Two tall aluminium plates carry a robot's arm between them. They are fixed at their feet only, and a camera's arch stands on their tops, so the tops need a tie.

1. The plates' inner faces are 400 mm apart.
2. Each has two M5 threads near its top rear corner, 1,345 and 1,379 mm above the floor and 134 mm behind the column's axis.
3. Covers hide the plates' outer faces, so the screws go in from between the plates.
4. A camera support lies on each inner face, up to 94 mm behind the axis. Keep behind it.
5. The tie passes 30 N from plate to plate, pull or push, and keeps them square to it.
6. Hands reach it during service. The greenhouse is damp.

Fifty a year are needed.

A flat strip would carry 30 N but wouldn't hold the plates square. This is a shallow tray instead: a back 400 mm long and 84 mm high, with lips on all four sides that make it 56 mm deep.

The long lips stiffen it against bending. The end lips lie flat on the plates, and each takes two M5 screws 34 mm apart, so the joint resists turning. The tray is open to the rear, so a key reaches those screws from between the plates. Its closed face stands 98 mm behind the axis, 4 mm clear of the camera supports.

It is one piece of 3 mm 5052, laser-cut and folded with a 3 mm inside radius. The lips stop 9 mm short of each corner, so that the folds don't meet and nothing has to be welded. The cut edges are broken by 0.3 mm for the hands that touch them, and then it is powder coated. Broken edges alone would leave the lips' eight free corners square, and those can scratch a hand. So they are rounded to a 3 mm radius in the laser cutting.

CAD program (CadQuery, mm):

```python
"""Cross bar."""

import cadquery as cq

CROSS_BAR = (-98, 56, 1320, 1404, 3)  # front x, depth, lower z, upper z, sheet
CLEAR = {2: 2.2, 2.5: 2.7, 3: 3.4, 4: 4.5, 5: 5.5, 6: 6.6, 8: 9, 10: 11}
EDGE_BREAK = 0.3  # brushed on to the cut edges that a hand meets
LIP_CORNER = 3  # radius of the lips' free corners, so that they don't scratch a hand
PLATE_Y = 200
CROSS_SCREWS = [(-134, 1345), (-134, 1379)]


def folded_u(plane, width, height, t, radius, length):
    """A channel, centred along the plane's normal: outside sizes, its back on y = 0 of the plane."""
    half, bend = width / 2, radius + t
    return (
        cq.Workplane(plane)
        .moveTo(-half, height)
        .lineTo(-half, bend)
        .tangentArcPoint((bend, -bend))
        .lineTo(half - bend, 0)
        .tangentArcPoint((bend, bend))
        .lineTo(half, height)
        .lineTo(half - t, height)
        .lineTo(half - t, bend)
        .tangentArcPoint((-radius, -radius))
        .lineTo(bend - half, t)
        .tangentArcPoint((-radius, radius))
        .lineTo(t - half, height)
        .close()
        .extrude(length / 2, both=True)
    )


def make_cross_bar():
    """A folded tray: its back lies on z = 0, x runs from plate to plate, y is up and z points to the rear.

    The origin is midway between the plates, 98 mm behind the column's axis and 1,362 mm above the floor.
    CROSS_BAR and CROSS_SCREWS give x forward from that axis and z up from the floor.
    """
    front, depth, low, high, t = CROSS_BAR
    bar = folded_u("YZ", high - low, depth, t, t, 2 * (PLATE_Y - 3 * t)).union(
        folded_u("XZ", 2 * PLATE_Y, depth, t, t, high - low - 6 * t)
    )
    bar = bar.edges(">Z").filter(lambda e: e.Length() < 2 * t).fillet(LIP_CORNER)
    screws = (
        cq.Workplane("YZ")
        .pushPoints([(z - (low + high) / 2, front - x) for x, z in CROSS_SCREWS])
        .circle(CLEAR[5] / 2)
        .extrude(PLATE_Y + t, both=True)
    )
    bar = bar.cut(screws)
    # the chamfer runs on from each lip's long edges, round its corners and down to the notches
    return bar.edges(">Z").filter(lambda e: e.Length() > 2 * t).chamfer(EDGE_BREAK)


result = make_cross_bar()
```
